Litter in a floor sweeper collects in a sheet-metal drawer, 102 mm wide and 109 mm high at its end, which a cleaner draws out sideways every day. The drawer needs something to pull on. It joins the drawer's flat end face, which is the datum, and a door shuts 121.5 mm in front of that face. The pull is up to 100 N when wet dirt holds the drawer; the cleaner's other hand carries the drawer's weight. Gloved fingers must find it, everything there gets wet, and 60 are needed a year.

The drawer sits deep behind its door, so the grip has to bring the handhold out. It is one strip of 2.5 mm stainless 304, 98 mm wide, that reaches 118.5 mm from the drawer and stops 3 mm short of the shut door. It is laser-cut, bent once and welded on.

A hole of 84 × 36 mm takes four bare fingers, or three in work gloves, at some 25 mm each. The front edge is folded down by 20 mm, which stiffens the bar they pull on and keeps the strip's front edge away from the hand. The fingers still pull on the hole's own edge, which is laser-cut too and could cut them. So all edges must be broken by 0.3 mm, in the tumbler or by hand, before the strip is bent. The model still has them sharp.

Beside the hole only two strips of 7 mm remain. In a straight pull that is plenty: 100 N over 35 mm² is 3 MPa. Lifting is what bends them, so the other hand has to carry the drawer.

That alone doesn't save them. The grip is only 110 mm above the floor, so the cleaner pulls at a slant, and 100 N at 21° already lifts with 36 N. In the drawer's own 1.5 mm sheet, about that much upward at the front bar would bend the strips for good. So the grip's sheet is 2.5 mm thick: the strips bear 36 N × (2.5 / 1.5)² = 100 N upward, against 71 N in a pull at 45°.

CAD program (CadQuery, mm):

```python
"""Hopper grip, the drawer's handle. x points out of the drawer, whose end face is at x = 351.5; z is up from the floor, and the drawer's bottom is at z = 32.5."""

import cadquery as cq

DOOR_X = 476
DOOR_T = 3
HOPPER_Y = (-352, -250)
HOPPER_X = 350
HOPPER_T = 1.5
GRIP_Z = 110
GRIP_T = 2.5  # thicker than the drawer's sheet, as a slanting pull bends the strips beside the hole

(y0, y1), root, end = HOPPER_Y, HOPPER_X + HOPPER_T, DOOR_X - DOOR_T - 3
middle = (y0 + y1) / 2

# Sheet bent to an inner radius of its own thickness
grip = (
    cq.Workplane("XZ", origin=(0, y1 - 2, 0))
    .polyline([
        (end, GRIP_Z - 20),
        (end, GRIP_Z),
        (root, GRIP_Z),
        (root, GRIP_Z - GRIP_T),
        (end - GRIP_T, GRIP_Z - GRIP_T),
        (end - GRIP_T, GRIP_Z - 20),
    ])
    .close()
    .extrude(y1 - y0 - 4)
    .edges(cq.selectors.NearestToPointSelector((end, middle, GRIP_Z)))
    .fillet(2 * GRIP_T)
    .edges(cq.selectors.NearestToPointSelector((end - GRIP_T, middle, GRIP_Z - GRIP_T)))
    .fillet(GRIP_T)
)

# Hole for the fingers
hole = (
    cq.Workplane("XY", origin=(end - 32, middle, GRIP_Z - GRIP_T))
    .rect(36, y1 - y0 - 18)
    .extrude(GRIP_T)
    .edges("|Z")
    .fillet(12)
)

result = grip.cut(hole)
```
